When an electrode tray is latched into a wet cell, this part must connect it to a fixed wire without any act by the user. Datum: x from the fixing point, z from the floor of the bed.

- Fixing: M3 screw from below at x 0, against a boss whose face is at z 4.6.
- A sill 3.1 mm high stands between x 8.5 and 11.5; the part must pass over it.
- Beyond it lies a bed 8.4 mm wide, from x 12 to 78.5.
- The tray's flat tab covers x 50 to 92. It comes straight down to z 11.9, then settles at z 12.7.
- Contact force: 5 to 10 N when settled.
- Current: 2 A.
- 7,500 closings, with splashes of salty buffer.
- 2,000 a year.

One strip of hard 301 stainless, 8 × 0.6 mm, can be fixing, conductor and spring together. It is cut, formed on a slide former, polished, then nickel plated for a steady contact.

From the screw it runs flat over the sill, drops 4 mm at 35° and lies in the bed, which keeps it in line. Then it curls up on a 30 mm radius through 57° to a rounded crown. The crown stands free at z 16.5, so the settled tab presses it down 3.8 mm. I estimate 6.5 N there, to be tested.

At the lowest point the press is 4.6 mm and the force about 7.9 N. With a 28 mm lever that gives 7.9 × 28 / 0.48 = 460 MPa, about half the yield of hard strip.

The small bends have a 2.5 mm inner radius, four thicknesses, so the hard strip doesn't crack. The end turns down past the crown and can't catch the tab.

The part in build123d (millimetres):

```python
"""Contact strip. The curl starts at the origin. It stands free in the open cell; the latched cathode's tab presses its crown down 3.8 mm, with 6.5 N."""

from math import cos, radians, sin
from build123d import *

WELL_X = 147.5
M3_CLEAR = 3.4
STRIP_W = 8
STRIP_T = 0.6
STRIP_BEND_X = -115
STRIP_R = 30
STRIP_ANGLE = 57
STRIP_END_X = -164
STRIP_SCREW_X = -159
STRIP_RISE = 4
RAMP_ANGLE = 35
CROWN_ANGLE, STRIP_BEND_R, STRIP_LIP, STRIP_TIP_R = 80, 2.5, 2, 1.5


def strip_form():
    """From the screwed end, each flat's length with the angle and inner radius of the bend after it: down off the sill, along the bed, curl, crown."""
    a, span = radians(RAMP_ANGLE), 2 * STRIP_BEND_R + STRIP_T
    ramp = (STRIP_RISE - span * (1 - cos(a))) / sin(a)
    flat = STRIP_BEND_X + WELL_X - span * sin(a) - ramp * cos(a)
    return [(-WELL_X - STRIP_END_X, -RAMP_ANGLE, STRIP_BEND_R), (ramp, RAMP_ANGLE, STRIP_BEND_R), (flat, STRIP_ANGLE, STRIP_R), (1, -CROWN_ANGLE, STRIP_BEND_R)]


at, way = Vector(STRIP_END_X - STRIP_BEND_X, STRIP_RISE + STRIP_T / 2), Vector(1, 0)
with BuildPart() as p:
    with BuildSketch(Plane.XZ):
        with BuildLine():
            for length, angle, radius in strip_form():
                bend = JernArc(Line(at, at + way * length) @ 1, way, radius + STRIP_T / 2, angle)
                at, way = bend @ 1, bend % 1
            Line(at, at + way * STRIP_LIP)
        trace(line_width=STRIP_T)
    extrude(amount=STRIP_W / 2, both=True)
    fillet(p.faces().sort_by(Axis.X)[-1].edges().sort_by(SortBy.LENGTH)[:2], STRIP_TIP_R)
    with Locations((STRIP_SCREW_X - STRIP_BEND_X, 0)):
        Hole(M3_CLEAR / 2)

result = p.part
```
